One side of a robot's wrist fork holds the plugs and leads of the last motor. They need a lid that can take a knock from a sack. Origin on the wrist's pivot axis, x toward the elbow.

- The fork's joint face is a long oval: half-circles of 68 mm radius round x = 0 and x = 207.5. Its rim is 7 mm wide.
- M4 threads, 11 mm deep, at (-62, 0), (48, ±62), (167.5, ±62) and (269.5, 0).
- The plugs stand up to 11 mm above the joint face between x = 90 and 175. The leads need some air above them.
- Liquid gasket on the joint, IP54.
- It swings past boxes, so nothing sharp may stand out, screw heads included.
- 300 a year, with no press tools.

Without press tools a rounded shell with screw bosses is a job for sand casting. I use A356, heat treated to T6, which is light at the end of an arm and survives knocks.

The shell follows the fork's oval and is 20 mm high, with the middle raised by another 4 mm between the side screws. The crown is 4 mm thick, so there is 16 mm of room inside at the ends and 20 mm in the middle, over plugs that need 11. The side walls are about 5 mm at the joint, enough for a bead of gasket on the fork's 7 mm rim, and lean by 1.5° so that the pattern draws.

The six screws pass through solid bosses. Their heads are sunk 10 mm below the crown, with 10 mm of metal under them. The outer side asks for that depth: with 8 mm, the rounded edge would leave the counterbores only 2.9 mm deep there, and the 4 mm heads would stand about 1 mm above that lip, where a box can catch them. With 10 mm the lip is 4.9 mm high and covers them. An M4x20 screw reaches 10 mm into its 11 mm thread. Straight sides on the bosses would tear the sand, so they lean by 1.5° like the walls, from 14 mm across at the joint to 14.8 mm under the crown. Only the joint face and the holes are machined, and the crown's edge is well rounded.

The model, in build123d:

```python
"""Cable cover, drawn where it stands on the forearm: the wrist's pivot axis (axis 5) runs along y at x = -1020, the joint face is at y = -112, and the crown looks to -y.
The brief's second coordinate is z here."""

import functools
import math
from collections import namedtuple
from build123d import *

FOREARM_LENGTH = 1020  # axis 3 to the wrist centre, along axis 4
STOCK = 3
COVER_DRAFT = 1.5
LEAD = 0.8  # lead-in chamfer of seats and spigots
DOWEL_PLAY, DOWEL_ROOM = 0.04, 1  # play across a dowel's slot, and room at each end of it
SQUEEZED, GROOVE_WIDE = 0.78, {1.5: 2, 2: 2.5, 3: 4}  # O-ring grooves: depth as a share of the cord, width by cord
UP = (0, 0, 1)
FAR = (0, 1, 0)
NEAR = (0, -1, 0)
REAR = (1, 0, 0)
Metric = namedtuple("Metric", "pitch clear head sink key")
METRIC = {
    3: Metric(0.5, 3.4, 5.5, 6.5, 2.5), 4: Metric(0.7, 4.5, 7, 8, 3), 5: Metric(0.8, 5.5, 8.5, 10, 4), 6: Metric(1, 6.6, 10, 11, 5),
    8: Metric(1.25, 9, 13, 15, 6), 10: Metric(1.5, 11, 16, 18, 8), 12: Metric(1.75, 13.5, 18, 20, 10), 16: Metric(2, 17.5, 24, 26, 14),
}
ZERO_5 = 60.5
WRIST_ZERO_PIN = 6
HATCH_5_X = -630
HATCH_5_Y = 70
HATCH_5_PAD = (108, 64)
HATCH_5_PITCH = (92, 40)
Coupling = namedtuple("Coupling", "thread body long pitch z")
POWER_6, SIGNAL_6 = Coupling(17, 21, 38, 30, 20), Coupling(12, 15, 34, 24, -20)
PLUG_6_X = -905
FORK_HALF = 68
FORK_RING = 85
FORK_NEAR, FORK_NEAR_IN, FORK_FAR_IN, FORK_FAR = -112, -86, 88, 118
NEAR_FLOOR, FAR_FLOOR = -98, 102
NEAR_COVER_HIGH, FAR_COVER_HIGH, COVER_WALL = 20, 25, 4
COVER_PANEL, COVER_RAMP, COVER_SCREWS_IN = 4, 8, (48, 40)  # the raised middle of the cable cover, and its side screws from axis 5 and motor 5
BELT_PITCH = 5
BELT_TEETH = 113
PULLEY_TEETH = 30
WRIST_X = -FOREARM_LENGTH
MOTOR_5_X = WRIST_X + BELT_PITCH * (BELT_TEETH - PULLEY_TEETH) / 2
CASE_5 = 152
CASE_5_BODY = 126
CASE_5_PCD = 140
PIVOT_PILOT = 91
PIVOT_FLANGE = 110
PIVOT_PCD = 101


def corner(before, at, after):
    """Where an outline enters and leaves a corner (u, v, size), and the middle of its arc: a size over 0 rounds it, under 0 chamfers it."""
    p, size = Vector(*at[:2]), at[2] if len(at) > 2 else 0
    a, b = (Vector(*before[:2]) - p).normalized(), (Vector(*after[:2]) - p).normalized()
    if size <= 0:
        return p - a * size, None, p - b * size
    half = math.acos(a.dot(b)) / 2
    run = size / math.tan(half)
    return p + a * run, p + (a + b).normalized() * (size / math.sin(half) - size), p + b * run


def corners(points):
    return [corner(points[k - 1], p, points[(k + 1) % len(points)]) for k, p in enumerate(points)]


def outline(points, plane=Plane.XY):
    """A closed sketch through corners (u, v) or (u, v, size) on a plane."""
    edges, marks = [], corners(points)
    for (start, middle, end), (onward, _, _) in zip(marks, marks[1:] + marks[:1]):
        if middle is not None:
            edges.append(Edge.make_three_point_arc(start, middle, end))
        elif (end - start).length > 1e-6:
            edges.append(Edge.make_line(start, end))
        if (onward - end).length > 1e-6:
            edges.append(Edge.make_line(end, onward))
    return plane * Face(Wire(edges))


def oblong(wide, high, radius, at=(0, 0)):
    return [(at[0] + i * wide / 2, at[1] + k * high / 2, radius) for i, k in ((-1, -1), (1, -1), (1, 1), (-1, 1))]


def both_sides(half):
    """An outline from its half on one side of the u axis."""
    return half + [(p[0], -p[1], *p[2:]) for p in half[::-1]]


def side(y):
    """Sketch plane with u = x and v = z."""
    return Plane.XZ.offset(-y)


def facing(at, out):
    """A frame at a point, with its z along a direction."""
    z = Vector(out).normalized()
    x = Vector(FAR if abs(z.X) > 0.99 else REAR)
    return Plane(at, x_dir=x - z * x.dot(z), z_dir=z).location


def turned(points, at=(0, 0, 0), out=UP):
    """The half section (radius, height) and the axis of a revolve."""
    frame = Plane(facing(at, out))
    return outline(points, Plane(frame.origin, frame.x_dir, -frame.y_dir)), Axis(at, out)


def sleeve(outer, start, end, inner=0, edge=0):
    """Half section of a cylinder or ring, from diameters."""
    return [(inner / 2, start), (outer / 2, start, edge), (outer / 2, end, edge), (inner / 2, end)]


def circle_of(at, out, pcd, angles, start=0):
    """Points on a bolt circle; angles is a list or a number of even steps."""
    angles = [start + 360 * k / angles for k in range(angles)] if isinstance(angles, int) else angles
    return [(facing(at, out) * Rot(0, 0, a) * Pos(pcd / 2, 0, 0)).position for a in angles]


def hull(x0, r0, x1, r1, plane):
    """Two circles on the u axis and the tangents between them."""
    sine = (r0 - r1) / (x1 - x0)
    a, b = [(x + r * sine, r * math.sqrt(1 - sine ** 2)) for x, r in ((x0, r0), (x1, r1))]
    low_a, low_b = (a[0], -a[1]), (b[0], -b[1])
    return plane * Face(Wire([Edge.make_line(a, b), Edge.make_three_point_arc(b, (x1 + r1, 0), low_b),
                              Edge.make_line(low_b, low_a), Edge.make_three_point_arc(low_a, (x0 - r0, 0), a)]))


Facing = namedtuple("Facing", "name at out d inner above open", defaults=(0, STOCK, False))
Field = namedtuple("Field", "name at out points above open", defaults=(STOCK, False))
Seat = namedtuple("Seat", "name at out d deep cast inner lead", defaults=(0, (LEAD, 45)))
Holes = namedtuple("Holes", "name spots out d deep kind sink through pitch", defaults=("drill", None, False, None))
DowelSlot = namedtuple("DowelSlot", "name at out way d deep")
Groove = namedtuple("Groove", "name at out bore cord")
POINT = 140


def tapped(name, spots, out, d, deep, through=False, pitch=None):
    return Holes(name, spots, out, d, deep, "tap", None, through, pitch or METRIC[d].pitch)


def cleared(name, spots, out, screw, deep, sunk=0):
    return Holes(name, spots, out, METRIC[screw].clear, deep, "drill", (METRIC[screw].sink, sunk) if sunk else None, True)


def reamed(name, spots, out, d, deep, through=False):
    return Holes(name, spots, out, d, deep, "ream", None, through)


def pilot_hole(holes):
    """Diameter and full depth of the drill that goes first."""
    if holes.kind == "tap":
        return round(holes.d - holes.pitch, 1), holes.deep + (1 if holes.through else math.ceil(2.5 * holes.pitch))
    if holes.kind == "ream":
        return holes.d - 0.15, holes.deep + 1
    return holes.d, holes.deep + (1 if holes.through else 0)


def slot_rim(slot, inset=0):
    """Outline of a dowel's slot, with u along its way."""
    wide = slot.d + DOWEL_PLAY - 2 * inset
    return oblong(wide + 2 * DOWEL_ROOM, wide, wide / 2)


def tool_bodies(cut, point):
    """What a machined feature takes away."""
    if isinstance(cut, DowelSlot):
        return [Solid.extrude(outline(slot_rim(cut), Plane(cut.at, cut.way, cut.out).offset(-cut.deep)), Vector(cut.out) * (cut.deep + 1))]
    if isinstance(cut, Field):
        return [Solid.extrude(outline(cut.points, Plane(facing(cut.at, cut.out))), Vector(cut.out) * (cut.above + 1))]
    if isinstance(cut, Facing):
        section, spots = sleeve(cut.d, 0, cut.above + 1, cut.inner), [cut.at]
    elif isinstance(cut, Groove):
        middle, wide = cut.bore + cut.cord, GROOVE_WIDE[cut.cord]
        section, spots = sleeve(middle + wide, -SQUEEZED * cut.cord, 1, middle - wide), [cut.at]
    elif isinstance(cut, Seat):
        r, (lead, angle) = cut.d / 2, cut.lead
        section, spots = [(0, -cut.deep), (r, -cut.deep), (r, -lead), (r + lead * math.tan(math.radians(angle)), 0), (0, 0)], [cut.at]
    else:
        (core, deep), r, spots = pilot_hole(cut), cut.d / 2, cut.spots
        if cut.through:
            section = [(0, -deep), (r, -deep)]
        else:
            section = [(0, -deep - core / 2 / math.tan(math.radians(point / 2))), (core / 2, -deep)]
            section += {"drill": [], "tap": [(core / 2, -cut.deep), (r, -cut.deep)], "ream": [(r, -deep)]}[cut.kind]
        if cut.sink:
            r = cut.sink[0] / 2
            section += [(cut.d / 2, -cut.sink[1]), (r, -cut.sink[1])]
        section += [(r, 1), (0, 1)]
    body = Solid.revolve(outline(section, Plane.XZ), 360, Axis.Z)
    return [body.moved(facing(spot, cut.out)) for spot in spots]


def machine(cuts, point=POINT):
    """Takes a list of machined features out of the part that is being built."""
    for cut in cuts:
        add(tool_bodies(cut, point), mode=Mode.SUBTRACT)


def cover_spots(y, far):
    """The six screws of a fork cover; on the far side three stand in lugs round the ring."""
    edge, ring = FORK_HALF - 6, FORK_RING + 2
    if not far:
        spots = [(WRIST_X - edge, 0), (MOTOR_5_X + edge, 0)] + [(x, s * edge) for x in (WRIST_X + COVER_SCREWS_IN[0], MOTOR_5_X - COVER_SCREWS_IN[1]) for s in (1, -1)]
    else:
        spots = [(WRIST_X + ring * math.cos(math.radians(a)), ring * math.sin(math.radians(a))) for a in (105, 180, 255)]
        spots += [(MOTOR_5_X + edge, 0)] + [(MOTOR_5_X - 64, s * (edge + 5)) for s in (1, -1)]
    return [(x, y, z) for x, z in spots]


PLATE_5_SPOTS = [(u, s * 50) for u in (-32, 8) for s in (1, -1)]
PLUG_6_SCREWS = tapped("connector screws", [(PLUG_6_X, NEAR_FLOOR - STOCK, c.z + k * c.pitch / 2) for c in (POWER_6, SIGNAL_6) for k in (1, -1)], NEAR, 4, 9)
HATCH_5_SPOTS = [p[:2] for p in oblong(*HATCH_5_PITCH, 0)]
HATCH_5_FACE = Field("hatch face", (HATCH_5_X, HATCH_5_Y, 0), FAR, oblong(HATCH_5_PAD[0] + 6, HATCH_5_PAD[1] + 4, 0), open=True)
HATCH_5_SCREWS = tapped("hatch screws", [(HATCH_5_X + u, HATCH_5_Y, v) for u, v in HATCH_5_SPOTS], FAR, 5, 10)
FOREARM_FAR = [
    Field("cover face", ((WRIST_X + MOTOR_5_X - 25) / 2, FORK_FAR, 0), FAR, oblong(384, 190, 0), open=True),
    Facing("reducer face", (WRIST_X, FAR_FLOOR, 0), FAR, CASE_5 + 2, CASE_5_BODY - 10),
    Seat("reducer pilot", (WRIST_X, FAR_FLOOR, 0), FAR, CASE_5_BODY, FAR_FLOOR - FORK_FAR_IN + 1, CASE_5_BODY - 2 * STOCK, CASE_5_BODY),
    Field("motor plate face", (MOTOR_5_X - 15, FAR_FLOOR, 0), FAR, both_sides([(-39, 59, 9), (36, 59, 20), (67, 30, 20)]), FORK_FAR - FAR_FLOOR),
    tapped("reducer screws", circle_of((WRIST_X, FAR_FLOOR, 0), FAR, CASE_5_PCD, 12, 15), FAR, 6, FAR_FLOOR - FORK_FAR_IN, True),
    tapped("motor plate screws", [(MOTOR_5_X + u, FAR_FLOOR, v) for u, v in PLATE_5_SPOTS], FAR, 5, 15),
    tapped("cover screws", cover_spots(FORK_FAR, True), FAR, 4, 11),
    HATCH_5_FACE,
    HATCH_5_SCREWS,
]
FOREARM_NEAR = [
    Field("cover face", ((WRIST_X + MOTOR_5_X) / 2, FORK_NEAR, 0), NEAR, oblong(354, 146, 0), open=True),
    Facing("pivot face", (WRIST_X, NEAR_FLOOR, 0), NEAR, PIVOT_FLANGE + 2, PIVOT_PILOT - 10),
    Seat("pivot pilot", (WRIST_X, NEAR_FLOOR, 0), NEAR, PIVOT_PILOT, FORK_NEAR_IN - NEAR_FLOOR + 1, PIVOT_PILOT - 2 * STOCK, PIVOT_PILOT),
    tapped("pivot screws", circle_of((WRIST_X, NEAR_FLOOR, 0), NEAR, PIVOT_PCD, 6, 30), NEAR, 5, FORK_NEAR_IN - NEAR_FLOOR, True),
    tapped("cover screws", cover_spots(FORK_NEAR, False), NEAR, 4, 11),
    reamed("zero hole of axis 5", [(WRIST_X + ZERO_5, NEAR_FLOOR - STOCK, 0)], NEAR, WRIST_ZERO_PIN, FORK_NEAR_IN - NEAR_FLOOR + STOCK, True),
    PLUG_6_SCREWS,
]
COVER_LAND = {False: NEAR_COVER_HIGH - 10, True: FAR_COVER_HIGH - 13}  # metal under the screw heads, which lie below the crown's rounded edge


def cover_cuts(far):
    joint, out, high = (FORK_FAR, FAR, FAR_COVER_HIGH) if far else (FORK_NEAR, NEAR, NEAR_COVER_HIGH)
    face = (FOREARM_FAR if far else FOREARM_NEAR)[0]._replace(name="joint face", out=NEAR if far else FAR)
    return [cleared("screws", cover_spots(joint + out[1] * high, far), out, 4, high + STOCK, high - COVER_LAND[far]), face]


@functools.cache
def cover_bodies(far):
    """The outside of a cover as cast, and the room in it."""
    joint, out, high, ring = (FORK_FAR, FAR, FAR_COVER_HIGH, FORK_RING) if far else (FORK_NEAR, NEAR, NEAR_COVER_HIGH, FORK_HALF)
    start, crown, slope = joint - out[1] * STOCK, -1 if far else 0, math.tan(math.radians(COVER_DRAFT))

    def drafted(inset, rise):
        return [hull(WRIST_X, ring - inset - slope * h, MOTOR_5_X, FORK_HALF - inset - slope * h, side(start + out[1] * h)) for h in (0, rise)]

    def dome(inset, rise, edge):
        """The cable cover's middle stands higher, between two creases at its side screws."""
        with BuildPart() as low:
            loft(drafted(inset, rise), ruled=True)
            fillet(low.faces().sort_by(Axis.Y)[crown].edges(), edge)
        if far:
            return low.part
        top, front, rear = start - rise, WRIST_X + COVER_SCREWS_IN[0] + 5 + inset / 2, MOTOR_5_X - COVER_SCREWS_IN[1] - 5 - inset / 2
        with BuildPart() as panel:
            loft(drafted(inset + 1, rise + COVER_PANEL), ruled=True)
            fillet(panel.faces().sort_by(Axis.Y)[crown].edges(), edge + 3)
            extrude(outline([(front - 3 * COVER_RAMP, top + 3 * COVER_PANEL), (rear + 3 * COVER_RAMP, top + 3 * COVER_PANEL), (rear - 2 * COVER_RAMP, top - 2 * COVER_PANEL),
                             (front + 2 * COVER_RAMP, top - 2 * COVER_PANEL)]), FORK_RING, both=True, mode=Mode.INTERSECT)
            add(low.part)
        return panel.part

    with BuildPart() as hollow:
        add(dome(COVER_WALL + 1, high + STOCK - COVER_WALL, 12 if far else 8))
        for spot in cover_spots(start, far):  # bosses, 14 across at the joint, which widen toward the crown by the draft
            revolve(*turned([(0, -2), (7 - slope * (STOCK + 2), -2), (7 + slope * high, high + STOCK), (0, high + STOCK)], spot, out), mode=Mode.SUBTRACT)
    with BuildPart() as cover:
        add(dome(0, high + STOCK, 15 if far else 11))
        for spot in cover_spots(start, far)[:3 * far]:
            land = STOCK + COVER_LAND[far]
            revolve(*turned([(0, 0), (7, 0), (7 - slope * land, land), (0, land)], spot, out))
    return cover.part, hollow.part


far = False

outside, room = cover_bodies(far)
with BuildPart() as cover:
    add(outside)
    add(room, mode=Mode.SUBTRACT)
    machine(cover_cuts(far))

result = cover.part
```
